This conductor takes 50 A between a circuit breaker's lower terminal and the bimetal strip that trips it; 1,000,000 are needed a year. Measured down from the rail's middle and forward from its face, a screw 34.8 mm down clamps it with about 2,000 N (2.8 N m on M7) between a cable up to 7.9 mm in front and a 5 x 1.5 mm busbar pin behind, centred 17 mm forward and led in from the end face at 42.5 mm; the housing can grip it from 24 to 30.5 mm down, above a floor 7.2 mm forward. Strip and arc runner join it 19.5 mm down, up to 15 mm forward, the runner 2.6 to 5.6 mm to the base side of the middle; an M2 screw, 13.5 mm forward, its head 25 to 27 mm down, turned from the end face, must tilt only the strip.

One end of this piece must stand still under 2,000 N while the other is tilted by fractions of a degree. I bent copper strip of 8 x 1.21 mm into a loop: from the jaw back to the floor and forward again to the strip. The housing grips the loop, so the clamping load ends there.

At the end of the grip a 1.2 mm slot splits the copper into a 5.4 mm tab for the strip and a 3 mm prong for the runner, so the screw bends only the tab. An eighth of a turn moves it 0.05 mm at an arm of 5.7 mm, about 0.5°.

A 2 mm hole lets the key through, while the copper round it keeps the screw's head from backing out.

The jaw has three grooves, 0.2 mm deep, for the cable, and a nose curled back 60° to lead the pin in.

The model, in build123d:

```python
"""Lower tongue. The nut is brazed behind the bimetal's tab, so the trapped screw tilts it both ways; the arc runner's prong stays still.

X runs up from the rail's middle, so this piece lies at negative X; Y runs forward from the rail's face, and Z is negative on the base side of the middle.
"""

from build123d import *

STRIP_T = 1.21
STRIP_W, BEND_R = 8, 1
TONGUE_Y = 19
CURL_X = 38.3
CURL_A = 60
SERRATION = (0.5, 4.8)
SERRATION_DEEP = 0.2
SERRATIONS = (31.8, 34.2, 36.6)
JAW_BACK = TONGUE_Y - STRIP_T / 2
JAW_FRONT = TONGUE_Y + STRIP_T / 2
RISER_X = 27.6
GRIP = 0.02
TAB_X = -20.1
TAB_TOP = 15
TAB_Z, PRONG_Z, FORK_X = -1.4, (-5.6, -2.6), -24.6  # the tongue forks into a tab for the bimetal and a prong for the arc runner
CAL_Y = 13.5
KEY_HOLE = 2
CLIP_ROOF = 7.2
FOOT_Y = CLIP_ROOF + STRIP_T / 2 + GRIP
LOWER_TONGUE = [(-CURL_X, TONGUE_Y), (-RISER_X, TONGUE_Y), (-RISER_X, FOOT_Y), (TAB_X, FOOT_Y), (TAB_X, TAB_TOP)]


def discs(d, *centres, mode=Mode.ADD):
    with Locations(*centres):
        Circle(d / 2, mode=mode)


def bars(width, *points):
    """Round-ended bars from each point to the next."""
    for a, b in zip(points, points[1:]):
        SlotCenterPoint((Vector(a) + Vector(b)) / 2, b, width)


def strip(path, t=STRIP_T, width=STRIP_W, radius=BEND_R):
    """A strip bent along its middle line, its width along Z."""
    with BuildPart() as part:
        with BuildLine() as middle:
            FilletPolyline(*path, radius=radius + t / 2)
        with BuildSketch(Plane(path[0], x_dir=(0, 0, 1), z_dir=Vector(path[1]) - Vector(path[0]))):
            Rectangle(width, t)
        sweep(path=middle.line)
    return part.part


def jaw_strip(path):
    """A strip whose jaw is serrated for the cable, and ends in a nose that curls back."""
    with BuildPart() as part:
        add(strip(path))
        x, y = path[0]
        side = x / CURL_X
        revolve(part.faces().sort_by_distance((x, y))[0], Axis((x, JAW_BACK - STRIP_T), (0, 0, -side)), CURL_A)
        with BuildSketch(Plane.XZ.offset(-JAW_FRONT)), Locations([(side * at, 0) for at in SERRATIONS]):
            Rectangle(*SERRATION)
        extrude(amount=SERRATION_DEEP, mode=Mode.SUBTRACT)
    return part.part


with BuildPart() as part:
    add(jaw_strip(LOWER_TONGUE))
    with Locations((0, 0, sum(PRONG_Z) / 2)):
        add(strip([(FORK_X - 1, FOOT_Y), *LOWER_TONGUE[-2:]], width=PRONG_Z[1] - PRONG_Z[0]))
    with BuildSketch(Plane.XZ), Locations((0, (TAB_Z + PRONG_Z[1]) / 2)):
        bars(TAB_Z - PRONG_Z[1], (FORK_X + 1, 0), (0, 0))
    extrude(amount=-TAB_TOP, mode=Mode.SUBTRACT)
    with BuildSketch(Plane.YZ.offset(-RISER_X)):  # the key comes in through the busbar mouth, behind the shut clamp
        discs(KEY_HOLE, (CAL_Y, 0))
    extrude(amount=STRIP_T, both=True, mode=Mode.SUBTRACT)

result = part.part
```
